The forearm of a welding arm joins the elbow's rotary drive to a tilting wrist. Measure from the drive's output face along its axis. The output has a 46 mm pilot, six M5 threads on a 35 mm circle and two 5 mm dowels on the same circle; the drive's fixed body, 66 mm across, ends 4 mm behind the face, and the elbow's casing 6 mm. The wrist's cross axis is at 329 mm. The wrist's barrel is 56 mm wide and 60 mm in diameter, its nose is 58 mm across, and it swings ±125°. On one side, 39 mm off the centre plane, sit its gear (50 mm body, 64 mm flange, four M3 on 57) and, at 179 mm, the belt motor (38 mm body, 58 mm flange, four M3 on 50), which slides 1 mm each way. Opposite the gear, also at 39 mm, sits a pin with a 33 mm spigot, a 48 mm flange and four M3 on 41. Covers close both sides 44 mm out, each on six M3. Cables run inside. Peaks are 96 N m bending and 73 N m twisting. Make 30 yearly.

A hollow fork with seats on three sides suits a sand casting round a core: A356, heat-treated to T6 and milled only at the seats. The elbow has to lift this part, so the walls are 4 mm, thickened to 8 or 9 mm where gear and motor screw on. Round the gear's flange the milling leaves a rim of 2 to 3 mm, which carries only the cover's edge.

The root is a 12 mm wall. A 3 mm pilot bore leaves 9 mm under the screw heads. With 96 N m of bending, the most loaded M5 sees 96,000 / (3 x 17.5) = 1.8 kN. An 18 mm hole in the middle lets the cables through.

The screws are driven from the wrist's end, through a 46 mm port in the wall between the cheeks; their heads span 43.5 mm.

The cheeks stand 60 mm apart, which leaves the wrist's barrel 2 mm on each side, but its nose, swung right back, only 1 mm. Their inner faces stay as cast, so gauge them after heat treatment, and mill back any that comes nearer than 29.5 mm to the centre plane. Both are open outward, with milled faces 44 mm from the centre plane for the covers, so belt and cables stay within reach. The motor's opening is 40 mm, not a fit, so that it can slide to tension the belt.

The model, in CadQuery:

```python
"""Forearm: x along the drive's axis, with the output's face at x = 91; z along the wrist's axis, with gear and motor on the +z side."""

import math
import cadquery as cq


class MEDIUM:
    rim, count, length = 7, 6, 38
    out, out_circle, out_screw, dowel = 46, 35, 5, (5, 12)


class SMALL:
    flange, rim, circle, screw, count = 58, 5, 50, 3, 4
    shell, slide, centres = 38, 1, 150


class SHORT(SMALL):
    flange, circle, body, length = 64, 57, 50, 18


class SLIM_PIN:
    spigot, reach, flange, circle, screw = 33, 11, 48, 41, 3


CLEAR = {2: 2.4, 3: 3.4, 4: 4.5, 5: 5.5, 6: 6.6, 8: 9, 10: 11, 12: 13.5, 16: 17.5}
TIGHT = 0.02
STOCK = 2  # left on castings for machining
FORE_L = 420
WALL = 5
J4_SEAT = 46
J4_OUT = J4_SEAT + MEDIUM.rim + MEDIUM.length
FORE_ROOT, FORE_WALL, FORE_SEAM, FORE_GAP, FORE_FACE, FORE_CROTCH = 88, 100, 165, 30, 44, 350
WRIST_Z = 28
J5_OUT = 26
FORE_PORT_D = 46
FORE_ROWS = [(68, 45, 46, 3.5), (90, 45, 46, 3.5), (165, 44, 55, 5), (230, 42, 58, 6), (412, 37, 58, 6), (457, 37, 58, 6)]  # x, half width, half height, fullness
FORE_SCREWS = [(x, side * y) for x, y in ((190, 35), (320, 32.5), (425, 28)) for side in (-1, 1)]  # for the cover on each side; on the +z side the last two pass through the flange of the wrist's gear
J5_SEAT, J5_AT, J5_MOTOR = J5_OUT + SHORT.length - SHORT.rim, (FORE_L, 0), (FORE_L - SMALL.centres, 0)
PIN_SEAT = WRIST_Z + SLIM_PIN.reach


def block(x0, x1, half, z0, z1):
    """A box from x0 to x1 and z0 to z1, half to each side of y = 0."""
    return cq.Workplane(origin=((x0 + x1) / 2, 0, z0)).rect(x1 - x0, 2 * half).extrude(z1 - z0)


def discs(spots, d, z0, z1):
    """Upright cylinders from z0 to z1."""
    return cq.Workplane(origin=(0, 0, z0)).pushPoints(spots).circle(d / 2).extrude(z1 - z0)


def ring(at, circle, count, d, z0, z1):
    """Upright cylinders on a bolt circle; the first lies half a pitch from x."""
    return cq.Workplane(origin=(*at, z0)).polarArray(circle / 2, 180 / count, 360, count).circle(d / 2).extrude(z1 - z0)


def section(x, half, height, n, slope):
    """The outline across X at x. n: 2 an ellipse, 3 full, 6 nearly square. Both halves lean in from the middle by slope, the draft."""
    edges = []
    for high in (height, -height):
        lean = min(slope * height, 0.6 * half)
        turns = [k * math.pi / 400 for k in range(401)]
        rise = [abs(math.sin(t)) ** (2 / n) if 0 < k < 400 else 0 for k, t in enumerate(turns)]
        fine = [cq.Vector(x, (half - lean * r) * math.copysign(abs(math.cos(t)) ** (2 / n), math.cos(t)), high * r) for t, r in zip(turns, rise)]
        run = [0]
        for a, b in zip(fine, fine[1:]):
            run.append(run[-1] + (b - a).Length)
        points = [fine[0]]
        for k in range(1, 12):
            s = run[-1] * k / 12
            i = max(j for j, length in enumerate(run) if length <= s)
            points.append(fine[i] + (fine[i + 1] - fine[i]) * ((s - run[i]) / (run[i + 1] - run[i])))
        points.append(fine[-1])
        ways = [cq.Vector(0, -lean, way * high).normalized() * (run[-1] / 12) for way in (1, -1)]
        edges.append(cq.Edge.makeSpline(points, tangents=ways, parameters=list(range(13)), scale=False))
    return cq.Wire.assembleEdges(edges)


def rounded(row, depth, how):
    """Rows that close the end row over depth: a "dome", or a barrel about "z" (which narrows at its tip, for draft)."""
    x, y, z, n = row
    out = []
    for f in (0.12, 0.2, 0.3, 0.4, 0.5, 0.6, 0.7, 0.8, 0.87, 0.93, 0.97, 0.99, 1):
        fz = {"dome": f, "z": 1 - (1 - f) ** 4 * 1.3}[how]
        out.append((x + depth * (1 - math.sqrt(1 - f * f)), y * f, z * fz, n))
    return out


def even(rows):
    """Rows at even steps, on curves that pass through the given ones and never overshoot them: a loft through uneven sections bulges."""
    steps = [math.hypot(b[0] - a[0], max(abs(b[1] - a[1]), abs(b[2] - a[2]))) for a, b in zip(rows, rows[1:])]
    rates = [[(v - u) / h for u, v in zip(a, b)] for a, b, h in zip(rows, rows[1:], steps)]
    slopes = [rates[0], *([2 * p * q / (p + q) if p * q > 0 else 0 for p, q in zip(a, b)] for a, b in zip(rates, rates[1:])), rates[-1]]
    out, count = [], min(max(round(sum(steps) / 15), 20), 40)
    for i in range(count):
        s, k = i * sum(steps) / (count - 1), 0
        while k < len(steps) - 1 and s > steps[k]:
            s, k = s - steps[k], k + 1
        t, h = s / steps[k], steps[k]
        out.append([(1 + 2 * t) * (1 - t) ** 2 * a + t * (1 - t) ** 2 * h * p + t * t * (3 - 2 * t) * b + t * t * (t - 1) * h * q
                    for a, b, p, q in zip(rows[k], rows[k + 1], slopes[k], slopes[k + 1])])
    return out


def neighbours(rows):
    return [(rows[max(k - 1, 0)], rows[min(k + 1, len(rows) - 1)]) for k in range(len(rows))]


def fore_body(wall=0, draft=1.5):
    """A smooth solid along X through FORE_ROWS, closed at both ends. With wall: the room inside."""
    rows = [(r[0], *(r[i] - wall * math.hypot(1, (b[i] - a[i]) / (b[0] - a[0])) for i in (1, 2)), r[3])
            for r, (a, b) in zip(FORE_ROWS, neighbours(FORE_ROWS))]
    first, last = (rows[0][0] + wall, *rows[0][1:]), (rows[-1][0] - wall, *rows[-1][1:])
    start = rounded(first, 16 - wall, "dome")
    end = rounded(last, wall - FORE_ROWS[-1][1], "z")
    rows = even(start + rows[1:-1] + end[::-1])
    steep = [min(math.hypot(1, (b[1] - a[1]) / (b[0] - a[0])), 4) for a, b in neighbours(rows)]
    wires = [section(*r, math.tan(math.radians(draft)) * s) for r, s in zip(rows, steep)]
    return cq.Workplane(obj=cq.Solid.makeLoft(wires))


def fork_gap(crotch, half, r):
    """The room between two cheeks, open toward x."""
    return cq.Workplane(origin=(crotch, 0, 0)).box(400, 400, 2 * half, centered=(False, True, True)).edges("|Y").fillet(r)


def fore_core(wall=WALL - 1):
    core = (
        fore_body(wall)
        .cut(fork_gap(FORE_CROTCH - WALL - 1, FORE_GAP + WALL - 1, 10))
        .cut(block(40, FORE_WALL, 60, -70, 70))
        .cut(discs([J5_AT], SHORT.flange + 4, FORE_GAP + 1, J5_SEAT + STOCK))
        .cut(block(J5_MOTOR[0] - 33, J5_MOTOR[0] + 33, 60, J5_SEAT - 8, J5_SEAT + STOCK))
        .cut(discs([J5_AT], SLIM_PIN.flange, -FORE_GAP - 1, -PIN_SEAT - STOCK))
    )
    for side in (1, -1):
        core = core.cut(discs(FORE_SCREWS, 10, side * (FORE_GAP + 2), side * (FORE_GAP + 42)))
    core = (
        core.union(fork_gap(FORE_CROTCH, FORE_GAP, 4))
        .union(cq.Workplane("YZ", origin=(FORE_CROTCH - 12, 0, 0)).circle(FORE_PORT_D / 2).extrude(16))
        .union(discs([J5_AT], SHORT.body - 2 * STOCK, 0, FORE_FACE + 4))
        .union(discs([J5_MOTOR], SMALL.shell - 2 * STOCK, 0, FORE_FACE + 4))
        .union(discs([J5_AT], SLIM_PIN.spigot - 2 * STOCK, 0, -FORE_FACE - 4))
        .union(block(40, FORE_ROOT - STOCK, 60, -70, 70))
        .union(cq.Workplane("YZ", origin=(80, 0, 0)).circle(9).extrude(30))
    )
    for side in (1, -1):
        core = core.union(block(FORE_SEAM + STOCK, 480, 60, side * (FORE_FACE + STOCK), side * 70))
    return core


skin = fore_body()
core = fore_core()
result = skin.cut(core)

# Pilot bore, screw holes and dowel holes for the drive's output
face = cq.Workplane("YZ", origin=(J4_OUT, 0, 0))
result = (
    result.cut(block(FORE_ROOT - STOCK - 1, FORE_ROOT, 50, -50, 50))
    .cut(cq.Workplane("YZ", origin=(FORE_ROOT, 0, 0)).circle(MEDIUM.out / 2).extrude(J4_OUT - FORE_ROOT))
    .cut(face.polarArray(MEDIUM.out_circle / 2, 180 / MEDIUM.count, 360, MEDIUM.count).circle(CLEAR[MEDIUM.out_screw] / 2).extrude(FORE_WALL - J4_OUT))
    .cut(face.polarArray(MEDIUM.out_circle / 2, 0, 360, 2).circle((MEDIUM.dowel[0] + TIGHT) / 2).extrude(FORE_WALL - J4_OUT))
)

# Faces and tapped holes for the covers
for side in (1, -1):
    result = (
        result.cut(block(FORE_SEAM, 465, 50, side * FORE_FACE, side * (FORE_FACE + 16)))
        .cut(discs(FORE_SCREWS[:-2], 3, side * FORE_FACE, side * (FORE_FACE - 9)))
        .cut(discs(FORE_SCREWS[-2:], 3, side * FORE_FACE, side * FORE_GAP))
    )

# Pocket, bore and tapped holes for the wrist's gear, for its motor, which slides, and for the trunnion
result = (
    result.cut(discs([J5_AT], SHORT.flange + 1, FORE_FACE, J5_SEAT))
    .cut(discs([J5_AT], SHORT.body, J5_SEAT, J5_SEAT - 10))
    .cut(ring(J5_AT, SHORT.circle, SHORT.count, SHORT.screw, J5_SEAT, J5_SEAT - 3 * SHORT.screw))
    .cut(discs([J5_MOTOR], SMALL.flange + 1 + 2 * SMALL.slide, FORE_FACE, J5_SEAT))
    .cut(discs([J5_MOTOR], SMALL.shell + 2 * SMALL.slide, J5_SEAT, J5_SEAT - 9))
    .cut(ring(J5_MOTOR, SMALL.circle, SMALL.count, SMALL.screw, J5_SEAT, J5_SEAT - 3 * SMALL.screw))
    .cut(discs([J5_AT], SLIM_PIN.flange + 1, -FORE_FACE, -PIN_SEAT))
    .cut(discs([J5_AT], SLIM_PIN.spigot, -PIN_SEAT, -WRIST_Z))
    .cut(ring(J5_AT, SLIM_PIN.circle, 4, SLIM_PIN.screw, -PIN_SEAT, -WRIST_Z))
)
```
